In a boat motor's steering gearbox this wheel takes torque from a moulded pinion and passes it to the steel pinion shaft on which it sits, at 43 rpm and up to 4.6 N m, in grease. From the shoulder it rests on, the shaft's seat is 14.035 mm across and 8 long; the driving pinion has 14 teeth of module 1, 20 degrees, shifted by +0.3, stands 33 mm away and spans heights 0.5 to 8.5, where a larger wheel begins that sweeps over this one. A turning tube 43.5 across stands 51.25 mm from the axis, and 3,000 gearboxes are built a year.

A 33 mm centre distance and a 14-tooth pinion of module 1 leave 52 teeth. They are shifted by -0.3, to match the pinion's +0.3. The tip circle is then 53.4 mm, which comes out of 53.975 bar and clears the tube by 2.8.

The face is 7.5 mm wide, which leaves 1 mm under the wheel above; 7 mm of it meets the pinion. At 4.6 N m the tooth force is 4.6 / 0.026 = 177 N, and the root stress about 177 / (7 x 1 x 0.4) = 63 MPa, low for C45.

Steel also holds a press fit. The 14 mm bore grips the 14.035 seat, so there is no key to cut, and a 0.5 mm lead-in at each end lets the wheel go on either way up. The blank is a plain turned disc with hobbed teeth, blackened against rust.

The model, in build123d:

```python
"""Third wheel. The shaft's shoulder, on which it rests, is at z = 30.5."""

import math
from build123d import *

CUT = Mode.SUBTRACT
STAGES = [(1.25, 68, 14, 180), (1.0, 52, 14, 140), (0.8, 56, 14, 245), (0.6, 66, 12, 290)]
SHIFT = 0.3
WHEEL_Z = [(17.5, 29.5), (30.5, 38), (39, 44.5), (45.5, 50.5)]


def polar(r, angle, about=(0, 0)):
    return about[0] + r * math.cos(math.radians(angle)), about[1] + r * math.sin(math.radians(angle))


def teeth(module, count, shift):
    """Involute teeth of 20 degrees, the first on +x, with a tenth of the module as backlash."""
    pitch = module * count / 2
    base, tip, root = pitch * math.cos(math.radians(20)), pitch + module * (1 + shift), pitch - module * (1.25 - shift)
    roll = lambda r: math.sqrt(max(r * r / base**2 - 1, 0))
    half = lambda r: math.degrees((math.pi / 2 + 2 * shift * math.tan(math.radians(20)) - 0.1) / count + roll(pitch) - math.atan(roll(pitch)) - roll(r) + math.atan(roll(r)))
    low, edges = max(base, root), []
    for k in range(count):
        flank = lambda way, turn=k: [polar(r, 360 * turn / count + way * half(r)) for r in (low, (low + tip) / 2, tip)]
        rising, falling = flank(-1), flank(1)[::-1]
        gap = [polar(root, 360 * k / count + half(low)), polar(root, 360 * (k + 1) / count - half(low))]
        edges += [Edge.make_three_point_arc(*rising), Edge.make_line(rising[2], falling[0]), Edge.make_three_point_arc(*falling)]
        floor = [falling[2], *(gap if low > root else []), flank(-1, k + 1)[0]]
        edges += [Edge.make_line(a, b) for a, b in zip(floor, floor[1:])]
    return Face(Wire(edges))


def turned_piece(profile, axis=Axis.Z):
    with BuildPart() as part:
        with BuildSketch(Plane.XZ):
            Polygon(*[(d / 2, s) if axis == Axis.Z else (s, d / 2) for d, s in profile], align=None)
        revolve(axis=axis)
    return part.part


def tip_d(module, count, shift):
    return module * (count + 2 + 2 * shift)


def wheel_profile(stage, bore):
    """A plain blank with a lead-in at each end of its bore."""
    d, (z0, z1) = tip_d(*STAGES[stage][:2], -SHIFT), WHEEL_Z[stage]
    return [(bore + 1, z0), (d, z0), (d, z1), (bore + 1, z1), (bore, z1 - 0.5), (bore, z0 + 0.5)]


def hobbed(profile, module, count, shift, z0, z1):
    with BuildPart() as part:
        add(turned_piece(profile))
        with BuildSketch(Plane.XY.offset(z0)):
            Circle(tip_d(module, count, shift) / 2 + 1)
            add(teeth(module, count, shift), mode=CUT)
        extrude(amount=z1 - z0, mode=CUT)
    return part.part


FINAL_HUB_D = 14
THIRD_WHEEL_PROFILE = wheel_profile(1, FINAL_HUB_D)

result = hobbed(THIRD_WHEEL_PROFILE, *STAGES[1][:2], -SHIFT, *WHEEL_Z[1])
```
